A drive unit rocks ±10° in a bush in a crawler's body, and two of these pieces, one on each side of the pivot axis, must stop it sliding out; together they may see 355 N, so take 180 N each. Measured outward from the body's side face, the unit's 66 mm collar lies at 3.1 to 7.1 mm, and behind it is a 56 mm neck as far as 24 mm. The piece sits under a flat deck 12 mm above the axis, with M6 threads 45.5 mm from the axis, 6 and 19 mm inboard of the side face; the body has a wall up to 38 mm from the axis, moving feet pass beyond 54 mm, the place is wet and ungreased, and 160 are needed a year.

The collar rubs here without grease, so I choose acetal, milled from plate as a simple claw 20 mm high.

Its back fills the strip from 38 to 53 mm, against the body's wall and clear of the moving feet. The lip reaches in to 28.5 mm from the axis. That covers 4.5 mm of the collar and clears the neck by 0.5. It starts 7.25 mm outboard of the side face, which leaves 0.15 mm to the collar.

The lip is 7.75 mm thick. With 180 N acting 7.25 mm from its root, the bending is 1.3 N m and the stress about 6.5 MPa, low for acetal. A 4.9 mm radius fills the root and still passes the collar.

Acetal creeps under a tight screw. The two holes are therefore 8.1 mm, to take steel sleeves as long as the claw is high, and the screws clamp on those.

The model, in CadQuery:

```python
"""Keeper. x is measured from the pivot axis, and y outward from the crawler's middle plane: the body's side face is at y = 92.
z = 0 is the claw's underside, 8 mm below the axis; the deck is at z = 20."""

import cadquery as cq

CAN_D = 56
BUSH_FLANGE = 3
KEEPER_X, KEEPER_W, KEEPER_T, KEEPER_FROM, KEEPER_TO = 38, 15, 20, 66, 107
KEEPER_SCREWS = [(KEEPER_X + KEEPER_W / 2, y) for y in (73, 86)]
BODY_Y = 92

COLLAR_Y = BODY_Y + BUSH_FLANGE + 0.1

back, lip, tip = KEEPER_X + KEEPER_W, COLLAR_Y + 4.15, CAN_D / 2 + 0.5
keeper = (
    cq.Workplane("XY")
    .polyline([(KEEPER_X, KEEPER_FROM), (back, KEEPER_FROM), (back, KEEPER_TO), (tip, KEEPER_TO), (tip, lip), (KEEPER_X, lip)])
    .close()
    .extrude(KEEPER_T)
)
keeper = keeper.edges("|Z").edges("<Y").fillet(2)
keeper = keeper.edges("|Z").edges(">X and >Y").fillet(8)
keeper = keeper.edges("|Z").edges("<X and >Y").fillet(1)
keeper = keeper.edges("|Z").edges(cq.selectors.NearestToPointSelector((KEEPER_X, lip, KEEPER_T / 2))).fillet(4.9)
keeper = keeper.faces(">Z").workplane(origin=(0, 0, 0)).pushPoints(KEEPER_SCREWS).hole(8.1)

result = keeper
```
